An air cylinder drives the carriage of a printing machine, and this part holds the cylinder's rear end to the cast frame. From the cylinder's axis, the frame offers flat lands from 76 to 106 mm on both sides, broken within 16 of the axis's height, in a recess 213 wide that ends 55.5 above; another cover begins 56 below. The cylinder is an ISO 15552 type of 32 bore, with a 30 mm centring collar and four M6 threads on a 32.5 mm square, and it pushes with 483 N and pulls with 415. Its line has to be adjusted to the carriage's at assembly, and 200 mounts are needed a year.

The cylinder's force lands in the middle of a gap, so this is a plate in bending. It is laser-cut from 6.35 mm S235, 212 x 110, and powder-coated.

Between screws 174 apart, 483 N gives 21 N m. Across the collar hole about 80 mm of width is left, and the stress there is 39 MPa with 0.1 mm of deflection. A 3 mm sheet would see about 170 MPa and move by about 1 mm under the full push.

The collar hole is 30.3, so the cylinder is centred on the plate. Four M6 screws hold the cylinder and four more hold the plate to the lands. Their 6.6 mm holes let the plate shift by 0.3 each way, so the screws are tightened with the carriage run back, and the cylinder finds its own line.

CAD program (CadQuery, mm):

```python
"""Cylinder mount.

Drawn from the machine's origin, with x to the back and z up: the cylinder's axis lies at y = 0, z = 1170, and the frame's lands at x = 702.
"""

import cadquery as cq

CLEAR = {3: 3.4, 4: 4.5, 5: 5.5, 6: 6.6, 8: 9, 10: 11}  # ISO 273, medium

CARRIAGE_STROKE = 160
REAR_X = 706
SHAFT_Z = 1170
REAR_SEAT = REAR_X - 4
REAR_HALF = 106
MOUNT_Z = (1115, 1225)
MOUNT_SHEET = 6.35
LONG_CYLINDER = (32, CARRIAGE_STROKE, 47, 32.5, 6, 94 + CARRIAGE_STROKE, 12, 26, 10)  # ISO 15552

mount = (
    cq.Workplane("YZ", origin=(REAR_SEAT, 0, SHAFT_Z))
    .rect(2 * REAR_HALF, MOUNT_Z[1] - MOUNT_Z[0])
    .extrude(MOUNT_SHEET)
    .edges("|X")
    .fillet(8)
    .pushPoints([(0, 0)])
    .circle(30.3 / 2)  # ISO 15552 centring collar
    .cutBlind(MOUNT_SHEET)
    # Mount screws
    .rarray(2 * 87, 2 * 35, 2, 2)
    .circle(CLEAR[6] / 2)
    .cutBlind(MOUNT_SHEET)
    # Carriage cylinder screws
    .rarray(LONG_CYLINDER[3], LONG_CYLINDER[3], 2, 2)
    .circle(CLEAR[6] / 2)
    .cutBlind(MOUNT_SHEET)
)

result = mount
```
